A winch's rope is held down by a roller on a swinging bracket, with one spring at each end of the bracket. This is the left one.

Datum: the frame's face and the pivot's axis; angles seen from the right.
- Pivot pin: 8 mm. The bracket's end is 10 mm from the frame's face.
- Frame: 2.5 mm hole, 6 mm deep, at 8.9 mm radius, 0 degrees.
- Bracket: 2.5 mm hole through a 3 mm cheek, open behind, at 23.7 mm radius. It lies 18 degrees clockwise with the drum full, 2 degrees anticlockwise with it nearly empty, and 38 degrees clockwise when the bracket is lifted by hand to its stop.
- The spring turns the bracket anticlockwise, with at least 150 N mm on the nearly empty drum.
- It must not take a set when the bracket is lifted.
- 300 a year.

There are only 10 mm beside the bracket and a pin through the middle, so a torsion spring round the pin fits best. It is coiled from 1.6 mm spring steel wire and stress relieved.

The mean coil diameter is 12 mm, an index of 7.5, which leaves 1.2 mm round the pin. The coil has 3.7 turns at a pitch of 1.8 mm and takes 8.3 mm of the 10. Each end runs out as a straight leg and then bends along the axis into its hole, so it needs no clip.

The rate is about 8 N mm per degree. Fitted on a full drum, the spring is wound 45 degrees; 25 remain when the drum is nearly empty, which gives 200 N mm. Lifting winds it to 65 degrees, or 520 N mm. That is 32 × 520/(π × 1.6³) = 1,300 MPa, high but usual for hard-drawn wire this thin. It is wound left-handed, so lifting tightens the coil.

The program draws the spring as fitted on a full drum, already wound 45 degrees. It must be made with that much less coil: 1,285 degrees, or 3.57 turns, at 12.4 mm mean diameter. Made as drawn, it would not press the roller down at all.

CAD program (FreeCAD, mm):

```python
"""Left spring, drawn as fitted on a full drum: wound 45 degrees from its free shape.

The origin is on the pivot's axis, 1.8 mm from the frame's face, with Z toward the bracket.
The frame's hole, the brief's 0 degrees, lies at 197 degrees here.
"""

import FreeCAD as App
import Part
from FreeCAD import Vector
from math import cos, radians, sin


def polar(r, angle, about=(0, 0)):
    return (about[0] + r * cos(radians(angle)), about[1] + r * sin(radians(angle)))


def bent_leg(start, corner, end, radius):
    """Edges of a leg with a rounded right-angle bend at the corner."""
    back = (start - corner).normalize() * radius
    ahead = (end - corner).normalize() * radius
    middle = corner + (back + ahead) * (1 - cos(radians(45)))
    return [
        Part.LineSegment(start, corner + back).toShape(),
        Part.Arc(corner + back, middle, corner + ahead).toShape(),
        Part.LineSegment(corner + ahead, end).toShape(),
    ]


WIRE_D = 1.6
COIL_R = 6
COIL_PITCH = 1.8
COIL_FROM = 145
COIL_WRAP = 1330
SHORT_LEG = 7
LONG_LEG = 23
WIRE_BEND = 2.4
COIL_START = polar(COIL_R, COIL_FROM)
COIL_END = polar(COIL_R, COIL_FROM - COIL_WRAP)
TANG = polar(SHORT_LEG, COIL_FROM + 90, COIL_START)
HOOK = polar(LONG_LEG, COIL_FROM - COIL_WRAP - 90, COIL_END)
TANG_L = 6
HOOK_L = 9
way = 1

rise = COIL_PITCH * COIL_WRAP / 360
coil = Part.makeHelix(COIL_PITCH, rise, COIL_R, 0, True)
coil.rotate(Vector(0, 0, 0), Vector(0, 0, 1), COIL_FROM)
short_leg = bent_leg(
    Vector(*TANG, -TANG_L), Vector(*TANG, 0), Vector(*COIL_START, 0), WIRE_BEND
)
long_leg = bent_leg(
    Vector(*COIL_END, rise), Vector(*HOOK, rise), Vector(*HOOK, rise + HOOK_L), WIRE_BEND
)
wire = Part.Wire(short_leg + coil.Edges + long_leg)

profile = Part.Wire(Part.makeCircle(WIRE_D / 2, Vector(*TANG, -TANG_L), Vector(0, 0, 1)))
spring = wire.makePipeShell([profile], True, False)

result = spring if way > 0 else spring.mirror(Vector(0, 0, 0), Vector(0, 0, 1))
Part.show(result)
```
